This housing joins a palletizing robot's tilt joint to the joint that turns the load, and carries both drives.

Datum: the tilt axis; x forward, y up, z along the axis toward the forearm.

- Tilt reducer: seat at z = 57, 200 mm spigot back to z = 11, sixteen M8 on a 222 mm circle.
- Tilt motor: face at z = -60.
- Turning reducer, facing down at x = 300, z = 0: seat at y = -190, 200 mm spigot, twelve M8 on a 224 mm circle. Its 194 mm gear reaches up to y = -112.
- Turning motor, upright at x = 300, z = -128: face at y = -81.
- Both motors: 130 mm spigot, four M10 on a 165 mm circle.
- Each reducer seat: one 10 mm locating pin on the screw circle, at the rear.
- Up the turning axis: a 68 mm liner. Its shaft seal, 85 mm across and 8 mm wide, sits in the housing's top, flush with y = -81.
- Tilt zeroing: an 8 mm notch pin in the ring's front, at y = 0, z = 46, its tip at x = 123.5.
- Cables: a bracket on two M8 at z = 133, and a clamp on one M8 on top.
- The forearm's tip fills radius 163 beyond z = 24, except for a cup of radius 126.
- Load: 2,950 N down at x = 300; 4 kNm peak about the tilt axis.
- Oil in both gear rooms; IP65.
- 400 a year.

The housing hangs at the arm's far end, so it is aluminium: A356, sand-cast with one core for each gear room and aged to T6. The reducer and motor seats are milled. The gear case's flat top and underside lie along the pull, which is along z, up to 234 mm deep, and without draft they wouldn't leave the sand cleanly. So both have 1° of draft, added as metal: 4 mm at the parting, milled back at the seats, the cable clamp and two oil plugs.

A round ring holds the tilt drive and enters the forearm's cup. The gear case in front has a nose of 133 mm radius. It leaves 33 mm of wall round the 200 mm bore for the M8 threads. Toward the tilt axis the case narrows, to stay clear of the forearm's tip. A bridge about 50 mm thick joins ring and case. It ends at z = 16, 8 mm short of the forearm.

The motors sit on 30 mm walls, but the turning reducer's milled bore thins the wall above it to 28 mm. The M10 holes end blind, to keep oil from leaking past a screw. Two of the turning motor's holes lie over that bore, though: at 25 mm deep, and with another 2.6 mm for the drill's point, they would leave only 0.4 mm of metal, which oil may get through. So all eight are 22 mm deep, with 19 mm of thread. That leaves 3.4 mm of metal over the bore, and the screws enter only 18 mm. The reducers' M8 threads are 23 mm deep, nearly three diameters, because the metal is soft.

The part in build123d (millimetres):

```python
"""Wrist housing."""

import functools
import math
from collections import namedtuple
from build123d import *

WRIST_LENGTH = 300
FLANGE_DROP = 258
UP = Rot(-90, 0, 0)
DOWN = Rot(90, 0, 0)
FLIP = Rot(180, 0, 0)
AHEAD = Rot(0, 90, 0)
THREAD_PITCH = {3: 0.5, 4: 0.7, 5: 0.8, 6: 1, 8: 1.25, 10: 1.5, 12: 1.75, 14: 1.5, 16: 2, 18: 1.5, 20: 2.5, 22: 1.5, 24: 3, 25: 1.5}  # M14, M18, M22 and M25 are the fine threads of ports and plugs
TAP_DRILL = {3: 2.5, 4: 3.3, 5: 4.2, 6: 5, 8: 6.8, 10: 8.5, 12: 10.2, 14: 12.5, 16: 14, 18: 16.5, 20: 17.5, 22: 20.5, 24: 21, 25: 23.5}
STOCK = 4
LEAD_IN = 1
TOOLING_HOLE = 6.6
Drilling = namedtuple("Drilling", "at d depth tap tap_depth", defaults=(0, 0))  # runs down the z of its place
Seat = namedtuple("Seat", "at d height fit island lead", defaults=(False, 0, 45))  # a round machined floor and its wall; a fit has a lead-in at this angle
Pad = namedtuple("Pad", "at length width height")  # a machined oblong floor
Flat = namedtuple("Flat", "at span")  # milled with the cutter's side, as where the ingate was: its x faces outward, and it runs up its z
PAD_CORNER = 11
DOWEL_D, DOWEL_FIT = 10, 0.02  # tight in the casting, free in the reducer


def z(height):
    return Pos(0, 0, height)


def turn(angle):
    return Rot(0, 0, angle)


def polar(r, angle):
    return r * math.cos(math.radians(angle)), r * math.sin(math.radians(angle))


def ring_of(count, r, start=0):
    return [turn(start + k * 360 / count) * Pos(r, 0) for k in range(count)]


def on(frame, places, then=Pos()):
    return [frame * place * then for place in places]


def tapped(places, d, depth, under=0):
    return [Drilling(p * z(-under), TAP_DRILL[d], depth + 3 * THREAD_PITCH[d], d, depth) for p in places]


def plain(places, d, depth, over=0):
    return [Drilling(p * z(over), d, depth + over) for p in places]


def faced(places, d, height=STOCK + 1):
    return [Seat(p, d, height) for p in places]


def sealed(place, d, height):
    """A bore that an O-ring slides into."""
    return Seat(place, d, height, True, lead=30)


def dowel_holes(places, d=DOWEL_D):
    return plain(places, d - DOWEL_FIT, d + 1)


SHORT_GAUGE = 30
GAUGE_GAP = 0.5
NOTCH_PIN_D = 8
NOTCH_PIN_LENGTH = 12


def notch_under(gauge, reach):
    return gauge * z(-reach - GAUGE_GAP)


def notch_holes(places):
    return plain(places, NOTCH_PIN_D, NOTCH_PIN_LENGTH + 1)


Reducer = namedtuple("Reducer", "length case_length flange_from flange_to flange_r body_r bore_r carrier_r crank_r sun_r hollow_r pins "
                                "case_circle case_count case_m out_circle out_count out_step out_m out_depth sunk inner_circle", defaults=(0,))
R4 = Reducer(96, 80, 46, 80, 122, 100, 91, 82, 46, 13, 0, 52, 111, 16, 8, 60, 3, 18, 10, 22, 0, 40)
R5 = Reducer(96, 106, 50, 106, 122, 100, 91, 82, 60, 42, 35, 80, 112, 12, 8, 70, 3, 30, 10, 22, 12)


def case_circle(r):
    return ring_of(r.case_count, r.case_circle, 180 / r.case_count)


def case_dowel(r):
    return Pos(-r.case_circle, 0, r.flange_from)


Motor = namedtuple("Motor", "square length flange notch spigot circle m shaft shaft_length key key_top end_m power_at signal_at stator_d rotor_d")
SMALL = Motor(155, 230, 12, 47, 130, 165, 10, 32, 42, 10, 19, 10, (-24, -185), (24, -185), 124, 78)


def motor_screws(motor):
    return on(z(-motor.flange), ring_of(4, motor.circle / 2, 45), FLIP)


Stage = namedtuple("Stage", "module pinion wheel width hub_d teeth_from teeth_to flange_r flange_t circle count m sunk")
G1 = Stage(3, 23, 107, 30, 58, 46, 80, 98, 12, 87, 8, 8, 0)
G5 = Stage(2, 33, 95, 18, 54, 29, 52, 60, 8, 52, 6, 6, 6)
A1_OFFSET, A5_OFFSET = (g.module * (g.pinion + g.wheel) / 2 for g in (G1, G5))
BRACKET_SHEET = 8
Angle = namedtuple("Angle", "foot width holes leg clamp")  # the foot lies along +x; the leg rises at x = 0, its corners given as (y, z)
WRIST_ANGLE = Angle(84, 56, [(46, 10), (70, 10)], [(28, 72, 8), (-28, 72, 8)], (12, 54, 115))


def foot_screws(angle):
    return [Pos(*hole, BRACKET_SHEET) for hole in angle.holes]


TIP_R = 155
R4_REAR = 11
A4_GAUGE = Pos(TIP_R - 1, 0, 46) * AHEAD
NOSE_R, WRIST_TOP, WRIST_MOTOR_FACE, FLANGE_T = 133, -81, -60, 22
MOTOR_WALL = 30  # the motors' screws end in it, short of the oil
R4_CASE = z(R4_REAR)
R4_SEAT = R4_REAR + R4.flange_from
R4_CASE_SCREWS = on(R4_CASE * z(R4.flange_to), case_circle(R4))
R5_REAR = -FLANGE_DROP + FLANGE_T + R5.length
R5_AT, R5_SEAT = Pos(WRIST_LENGTH, R5_REAR) * DOWN, R5_REAR - R5.flange_from
R5_CASE_SCREWS = on(R5_AT * z(R5.flange_to - R5.sunk), case_circle(R5))
MOTOR4, MOTOR5 = z(WRIST_MOTOR_FACE) * turn(-65), Pos(WRIST_LENGTH, WRIST_TOP, -A5_OFFSET) * DOWN * turn(180)
GEAR_CASE = [(WRIST_LENGTH, 0, NOSE_R), (WRIST_LENGTH, -A5_OFFSET, 106), (145, -16, 28)]  # in plan: x, z, radius
CASE_DRAFT = math.tan(math.radians(1))  # the slope of its top and underside, which fall away from the parting at z = 0
CASE_RISE = (A5_OFFSET + 106) * CASE_DRAFT  # the metal that this adds at the parting; there is none at the far end
GEAR_ROOM = [(WRIST_LENGTH, 0, 94), (WRIST_LENGTH, -A5_OFFSET, 70), (160, -16, 18)]
GEAR_ROOM_FROM, GEAR_ROOM_TO = -156, WRIST_TOP - MOTOR_WALL
BRIDGE, BRIDGE_FAR, BRIDGE_NEAR = [(0, -10, 100), (-20, -166, 22), (170, -160, 25), (160, -18, 22)], -34, 16
LINER5_TRACK, SEAL5_D, SEAL5_WIDTH = 68, 85, 8  # DIN 3760
WRIST_PAD = Pad(Pos(268, -140, NOSE_R), 124, 112, STOCK + 1)
WRIST_ANGLE_AT = Pos(222, -92, NOSE_R) * turn(-90)
WRIST_CLAMP = Pos(238, WRIST_TOP + 2, 40) * UP * turn(90)
WRIST_PAD_HOLES = [Pos(x, y, NOSE_R) for x in (281, 304) for y in (-110, -170)]
WRIST_NOTCH = notch_under(A4_GAUGE, SHORT_GAUGE)
WRIST_PLUGS = [turn(90) * Pos(R4.flange_r, 0, -18) * AHEAD, MOTOR4 * Pos(88, 0) * FLIP,
               Pos(362, WRIST_TOP + 2, 40) * UP, Pos(WRIST_LENGTH, R5_SEAT - 2, -165) * DOWN,  # each gear chamber is filled above and drained below
               Pos(302, -140, NOSE_R)]
WRIST_SEATS = [*faced([z(R4_SEAT), MOTOR4 * FLIP], 2 * R4.flange_r + 8), sealed(z(R4_REAR - STOCK), 2 * R4.body_r, R4.flange_from + STOCK), sealed(MOTOR4 * z(12) * FLIP, SMALL.spigot, 12),
               *faced([R5_AT * z(R5.flange_from)], 2 * R5.flange_r + 6, 8), sealed(Pos(WRIST_LENGTH, GEAR_ROOM_TO + 2) * DOWN, 2 * R5.body_r, GEAR_ROOM_TO + 2 - R5_SEAT),
               *faced([MOTOR5 * FLIP], 216, 8), sealed(MOTOR5 * z(MOTOR_WALL + 3) * FLIP, SMALL.spigot, MOTOR_WALL + 3), *faced([Pos(WRIST_LENGTH, WRIST_TOP) * UP], 110, 8),
               *faced([WRIST_CLAMP * Pos(0, 13)], 64), *faced(WRIST_PLUGS[2:4], 28),  # level spots on the drafted faces, for the cable clamp and two oil plugs
               Seat(Pos(WRIST_LENGTH, WRIST_TOP - SEAL5_WIDTH) * UP, SEAL5_D, SEAL5_WIDTH, True), Seat(Pos(WRIST_LENGTH, GEAR_ROOM_TO - 2) * UP, LINER5_TRACK + 4, MOTOR_WALL - 5)]
WRIST_GATE = Flat(turn(180) * Pos(R4.flange_r - 1, 0, -2), 60)
WRIST_TOOLING = plain([Pos(x, WRIST_TOP + 7, side) * UP for x, side in ((404, -72), (178, -94), (180, 42))], TOOLING_HOLE, WRIST_TOP - R5_SEAT + 15)
WRIST_REAMED = [*dowel_holes([R4_CASE * case_dowel(R4), R5_AT * case_dowel(R5)]), *notch_holes([WRIST_NOTCH])]
WRIST_HOLES = [*tapped(R4_CASE_SCREWS, 8, 23, R4.flange_to - R4.flange_from), *tapped(R5_CASE_SCREWS, 8, 23, R5.flange_to - R5.sunk - R5.flange_from),
               *(Drilling(p * z(-SMALL.flange), TAP_DRILL[SMALL.m], 22, SMALL.m, 19) for p in [*on(MOTOR4, motor_screws(SMALL)), *on(MOTOR5, motor_screws(SMALL))]),  # for a bottoming tap
               *tapped(on(WRIST_ANGLE_AT, foot_screws(WRIST_ANGLE)), 8, 17, BRACKET_SHEET), *tapped(WRIST_PAD_HOLES, 8, 15), *tapped([WRIST_CLAMP], 8, 14), *tapped(WRIST_PLUGS, 18, 40)]


def outline(corners):
    """A sketch through (x, y) corners; a third number rounds that corner."""
    turning = sum(a[0] * b[1] - b[0] * a[1] for a, b in zip(corners, [*corners[1:], corners[0]]))
    with BuildSketch() as sketch:
        Polygon(*[corner[:2] for corner in corners[::1 if turning > 0 else -1]], align=None)
        for x, y, *radius in corners:
            if radius:
                fillet(sketch.vertices().sort_by_distance((x, y, 0))[0], radius[0])
    return sketch.sketch


def belt_round(circles, grown=0.0):
    """The sketch that a belt round these (x, y, radius) circles encloses."""
    middle = sum((Vector(x, y) for x, y, _ in circles), Vector()) / len(circles)
    wheels = sorted(((Vector(x, y), r + grown) for x, y, r in circles), key=lambda w: math.atan2(w[0].Y - middle.Y, w[0].X - middle.X))
    pairs = list(zip(wheels, [*wheels[1:], wheels[0]]))
    leaves = [math.degrees(math.atan2((b - a).Y, (b - a).X) - math.acos((ra - rb) / (b - a).length)) for (a, ra), (b, rb) in pairs]
    with BuildSketch() as sketch:
        with BuildLine():
            for k, ((a, ra), (b, rb)) in enumerate(pairs):
                wrap = (leaves[k] - leaves[k - 1]) % 360
                ThreePointArc(*(a + Vector(polar(ra, leaves[k - 1] + wrap * share)) for share in (0, 0.5, 1)))
                Line(a + Vector(polar(ra, leaves[k])), b + Vector(polar(rb, leaves[k])))
        make_face()
    return sketch.sketch


def spun(corners):
    """A solid of revolution about z through (radius, z) corners."""
    with BuildPart() as solid:
        revolve(Plane.XZ * outline(corners), Axis.Z)
    return solid.part


def prism(sketch, start, end, taper=0):
    with BuildPart() as solid:
        extrude(z(start) * sketch, end - start, taper=taper)
    return solid.part


def drafted(circles, *levels):
    """A solid through (z, growth) levels of the belt round these circles."""
    return Solid.make_loft([z(height) * belt_round(circles, grown).face().outer_wire() for height, grown in levels], ruled=True)


def slab(length, width, height, corner=PAD_CORNER):
    return prism(outline([(x * length / 2, y * width / 2, corner) for x, y in ((-1, -1), (1, -1), (1, 1), (-1, 1))]), 0, height)


def rod(r, start, end):
    return z(min(start, end)) * Solid.make_cylinder(r, abs(end - start))


def machine(seats=(), pads=(), holes=(), flats=()):
    """Cuts seats, pads, holes and flats out of the part that is being built."""
    cuts = [flat.at * Pos(10, 0) * slab(20, flat.span + 20, 150, 9.9) for flat in flats]
    for seat in seats:
        r, inner, slope = seat.d / 2, seat.island / 2, math.tan(math.radians(seat.lead))
        mouth = [(r, seat.height - LEAD_IN / slope), (r + LEAD_IN + 0.5 * slope, seat.height + 0.5), (inner, seat.height + 0.5)] if seat.fit else [(r, seat.height), (inner, seat.height)]
        cuts.append(seat.at * spun([(inner, 0), (r, 0), *mouth]))
    cuts += [pad.at * slab(*pad[1:]) for pad in pads]
    for cut in cuts:
        add(cut, mode=Mode.SUBTRACT, clean=False)
    if holes:
        add([hole.at * drilled(*hole[1:]) for hole in holes], mode=Mode.SUBTRACT)


@functools.cache
def drilled(d, depth, tap, tap_depth):
    mouth = [(tap / 2, 1), (tap / 2, -tap_depth), (d / 2, -tap_depth)] if tap else [(d / 2, 1)]
    return spun([(0, 1), *mouth, (d / 2, -depth), (0, -depth)])


@functools.cache
def wrist_bodies():
    top, under, fall = WRIST_TOP + 2 + CASE_RISE, R5_SEAT - 2 - CASE_RISE, 250 * CASE_DRAFT
    profile = outline([(under + fall, -250), (top - fall, -250), (top, 0), (top - fall, 250), (under + fall, 250), (under, 0)])  # y, z
    with BuildPart() as case:
        extrude(DOWN * z(-top - 1) * belt_round(GEAR_CASE), top - under + 2)
        fillet(case.edges().filter_by(Plane.XZ), 13)
        add(Plane.YZ * prism(profile, 0, 500), mode=Mode.INTERSECT)  # leaves the top and underside drafted
    ring = spun([(0, WRIST_MOTOR_FACE - STOCK), (R4.flange_r - 2, WRIST_MOTOR_FACE - STOCK, 10), (R4.flange_r + 1, 0), (R4.flange_r - 1, R4_SEAT + STOCK), (0, R4_SEAT + STOCK)])
    pad = prism(outline([(210, -187, 10), (326, -187, 10), (326, -93, 10), (210, -93, 10)]), 40, NOSE_R + STOCK, taper=1.5)
    return [case.part, ring, drafted(BRIDGE, (BRIDGE_FAR, -6), (BRIDGE_FAR + 5, -1), (0, 1), (BRIDGE_NEAR - 5, 0), (BRIDGE_NEAR, -5)), pad]


@functools.cache
def wrist_casting():
    with BuildPart() as casting:
        for part in wrist_bodies():
            add(part)
        bore, spigot, floor = R4.body_r - STOCK, SMALL.spigot / 2 - STOCK, WRIST_MOTOR_FACE + MOTOR_WALL
        add(spun([(0, -80), (spigot, -80), (spigot, floor), (bore, floor, 4), (bore, 80), (0, 80)]), mode=Mode.SUBTRACT)
        add(DOWN * prism(belt_round(GEAR_ROOM), -GEAR_ROOM_TO, -GEAR_ROOM_FROM), mode=Mode.SUBTRACT)
        add(Pos(WRIST_LENGTH, 0) * UP * spun([(0, -210), (bore, -210), (bore, GEAR_ROOM_TO - 2), (32, GEAR_ROOM_TO - 2), (32, -70), (0, -70)]), mode=Mode.SUBTRACT)
        add(MOTOR5 * rod(spigot, -20, MOTOR_WALL + 9), mode=Mode.SUBTRACT)
    return casting.part


with BuildPart() as housing:
    add(wrist_casting())
    machine(WRIST_SEATS, [WRIST_PAD], WRIST_TOOLING + WRIST_HOLES + WRIST_REAMED, [WRIST_GATE])

result = housing.part
```
